Please design the floor of a quadcopter's electronics box. Sizes are x, y in mm from its centre, mirrored into all four quarters.

- Corner clamps for the arms: M3 screws from below at (59, 40), (40, 59), (83.5, 59.5) and (59.5, 83.5). The clamps' outer corners run from (87.5, 62.5) to (62.5, 87.5).
- Side grilles: four a side at 26 mm pitch, bearing on an edge 85 mm out. Their barbs, 8.2 wide, catch between 76.2 and 78.9 mm out.
- Leg sockets underneath: M3 screws from below at (47, 26), (67, 26), (47, 54) and (67, 54). They must come off with the box shut.
- Flight controller: M3 on 30.5 and 45 mm squares.
- Battery leads with an XT90 plug come up through the middle. Other cables need ways and tie points.

Each arm pulls or pushes the plate in its own plane with 200 N. A hard landing puts 15 N on each socket. Outdoor use; 2,000 a year.

Nearly all the load lies in the plane of the plate, so a flat sheet is enough. I use 2 mm carbon fibre laminate with phenolic resin. It conducts, and a routed edge that chafes through the battery leads would short them. The plate as drawn has no guard against this, so the leads and all other cables must wear a spiral sleeve where they pass through it, and the kit's instructions must say so. An arm's 200 N goes through four screws: 50 N on 3 x 2 mm is about 8 MPa of bearing pressure.

The plate is routed, with 2 mm corner radii. It is 170 mm square and widens to 175 mm beside the cut corners, to cover the clamps. Clamp screws get close 3.2 mm holes, since these place the arms.

The sixteen socket holes are 4.2 mm, for M3 broaching nuts pressed in from above. The nuts stay put when a leg is unscrewed from outside.

Sixteen slots of 10.5 x 3 mm take the grille barbs. A 26 mm centre hole passes the plug, two 10 x 22 mm windows pass other cables, and twelve 3 mm holes take ties.

The model, in build123d:

```python
"""Bottom plate."""

import math
from build123d import *

SHEET = 2  # every plate
CORNER_R = 2  # routed corners
M3_HOLE = 3.4
M3_CLOSE_HOLE = 3.2
PRESS_NUT_HOLE = 4.2
ARM_Z = 310.5
SIDE_ANGLES = (0, 90, 180, 270)
BOX_H = 36  # between the plates
BELLY_Z = ARM_Z - BOX_H / 2 - SHEET
PLATE_W = 170
EAR_W, EAR_FROM, EAR_TO, EAR_RAMP = 175, 52.5, 62.5, 2.5  # the plates widen over the root clamps, beside the grilles
INNER_SCREW, OUTER_SCREW = (59, 40), (83.5, 59.5)  # hold the plates to a root clamp; mirrored about each arm
SMALL_HOLE = 3  # for accessories
LEAD_HOLE = 26  # passes the battery leads with their XT90 plug
SIDE_WINDOW_X, SIDE_WINDOW = 34, (10, 22)
TIE_HOLES = ((12, 43), (18, 43), (25, 68))
STACK_PITCHES = (30.5, 45)  # flight controller patterns, M3
GRILLE_PITCH, GRILLES_A_SIDE = 26, 4
GRILLE_XS = [(k - (GRILLES_A_SIDE - 1) / 2) * GRILLE_PITCH for k in range(GRILLES_A_SIDE)]
TAB_AT, TAB_SLOT = 77.5, (10.5, 3)
SPLAY, TRACK = 20, 315
STRUT_Y = INNER_SCREW[1]  # each strut stands under a boss of a root clamp
FLANGE_W = 28
FLANGE_L = 36
FLANGE_EDGE = 4
CAP_D = 28
SKID_Z = CAP_D / 2


def tan(degrees):
    return math.tan(math.radians(degrees))


def quarters(points):
    """The points and their mirror images in both axes."""
    return sorted({(sx * x, sy * y) for x, y in points for sx in (1, -1) for sy in (1, -1)})


def strut_x(z):
    """How far out the strut's axis lies at a height."""
    return TRACK / 2 - (z - SKID_Z) * tan(SPLAY)


PLATE_SCREWS = quarters([p for x, y in (INNER_SCREW, OUTER_SCREW) for p in ((x, y), (y, x))])
FLANGE_X = round(strut_x(BELLY_Z))
FLANGE_HOLES = [(FLANGE_X + dx, dy) for dx, dy in quarters([(FLANGE_W / 2 - FLANGE_EDGE, FLANGE_L / 2 - FLANGE_EDGE)])]
SOCKET_SCREWS = quarters([(x, STRUT_Y + dy) for x, dy in FLANGE_HOLES])


def centre_outline():
    """Outline, screw holes and grille slots that both centre plates share."""
    edge, ear = PLATE_W / 2, EAR_W / 2
    eighth = [(edge, EAR_FROM), (ear, EAR_FROM + EAR_RAMP), (ear, EAR_TO)]
    corner = eighth + [(y, x) for x, y in reversed(eighth)]
    with BuildSketch() as plan:
        Polygon(*[Vector(p).rotate(Axis.Z, a) for a in SIDE_ANGLES for p in corner], align=None)
        fillet(plan.vertices(), CORNER_R)
        with Locations(*PLATE_SCREWS):
            Circle(M3_CLOSE_HOLE / 2, mode=Mode.SUBTRACT)
        with PolarLocations(TAB_AT, len(SIDE_ANGLES)):
            with Locations(*[(0, y) for y in GRILLE_XS]):
                SlotOverall(*TAB_SLOT, rotation=90, mode=Mode.SUBTRACT)
    return plan.sketch


with BuildPart() as plate:
    extrude(centre_outline(), SHEET)
    with BuildSketch():  # ways for the battery leads
        Circle(LEAD_HOLE / 2)
        with GridLocations(2 * SIDE_WINDOW_X, 0, 2, 1):
            RectangleRounded(*SIDE_WINDOW, CORNER_R)
    extrude(amount=SHEET, mode=Mode.SUBTRACT)
    with Locations(*SOCKET_SCREWS):
        Hole(PRESS_NUT_HOLE / 2)
    with Locations(*quarters([(pitch / 2, pitch / 2) for pitch in STACK_PITCHES])):
        Hole(M3_HOLE / 2)
    with Locations(*quarters(TIE_HOLES)):
        Hole(SMALL_HOLE / 2)

result = plate.part
```
